- Carries the sagging top run of a rubber track between its two end wheels.
- Datum: the flat steel top of the track's frame, 760 mm long, and its middle.
- The track's steel links pass 31.3 mm above the frame when taut. Only the 23 mm between the track's horns is free.
- Links come from either end, 80 mm apart, at up to 0.83 m/s, and rest on the guide with about 80 N in all.
- The frame has three M6 threads on the track's centre line, at the middle of the frame's length and 270 mm to either side.
- No grease; mud and water; −10 to 40 °C, fitted at 20 °C.
- 120 a year.

HDPE slides on steel without grease and doesn't mind water, and 80 N hardly wears it. The guide is sawn from strip, 740 × 20 × 30 mm. At 30 mm high it meets the links after 1.3 mm of sag; at 20 mm wide it leaves 1.5 mm to the horns on each side. Both ends slope, rising 30 mm over 43, so that links ride up instead of striking a corner.

The plastic moves far more than the steel under it: 270 mm × 0.18 mm per metre and kelvin × 30 K is 1.5 mm. So only the middle hole is round, and the outer two are slots with 2 mm each way. All are 10.2 mm wide, for steel sleeves that take the screws' clamping force. Pockets 20 mm deep sink the screw heads well below the links. They are 13 mm wide for a 12 mm washer under each head, which rests on the sleeve and holds the plastic down by its rim; the head alone could slip through the hole.

CAD program (FreeCAD, mm):

```python
"""Track guide. Carries the top run by its links after 1.3 of sag; to change a track, its horns, which hang 12 below the links, are lifted over the guide."""

import math
import FreeCAD as App
import Part
from FreeCAD import Vector

GUIDE_L, GUIDE_W, GUIDE_H, GUIDE_RAMP, GUIDE_SCREWS = 740, 20, 30, 55, (-270, 0, 270)
GUIDE_SEAT = 10
GUIDE_HOLE = 10.2
GUIDE_POCKET = 13
GUIDE_FLOAT = 2  # each way in the outer holes, which are slots: the plastic grows and shrinks on the steel


def slot(x, z, width):
    r = width / 2
    left, right = x - GUIDE_FLOAT, x + GUIDE_FLOAT
    wire = Part.Wire([
        Part.LineSegment(Vector(left, -r, z), Vector(right, -r, z)).toShape(),
        Part.Arc(Vector(right, -r, z), Vector(right + r, 0, z), Vector(right, r, z)).toShape(),
        Part.LineSegment(Vector(right, r, z), Vector(left, r, z)).toShape(),
        Part.Arc(Vector(left, r, z), Vector(left - r, 0, z), Vector(left, -r, z)).toShape(),
    ])
    return Part.Face(wire).extrude(Vector(0, 0, GUIDE_H))


half = [(GUIDE_L / 2, 0), (GUIDE_L / 2 - GUIDE_H * math.tan(math.radians(GUIDE_RAMP)), GUIDE_H)]
points = [Vector(x, -GUIDE_W / 2, z) for x, z in half + [(-x, z) for x, z in half[::-1]]]
guide = Part.Face(Part.makePolygon(points + points[:1])).extrude(Vector(0, GUIDE_W, 0))

for width, floor in ((GUIDE_POCKET, GUIDE_SEAT), (GUIDE_HOLE, 0)):
    guide = guide.cut(Part.makeCylinder(width / 2, GUIDE_H, Vector(GUIDE_SCREWS[1], 0, floor)))
    for x in GUIDE_SCREWS[::2]:
        guide = guide.cut(slot(x, floor, width))

result = guide
Part.show(result)
```
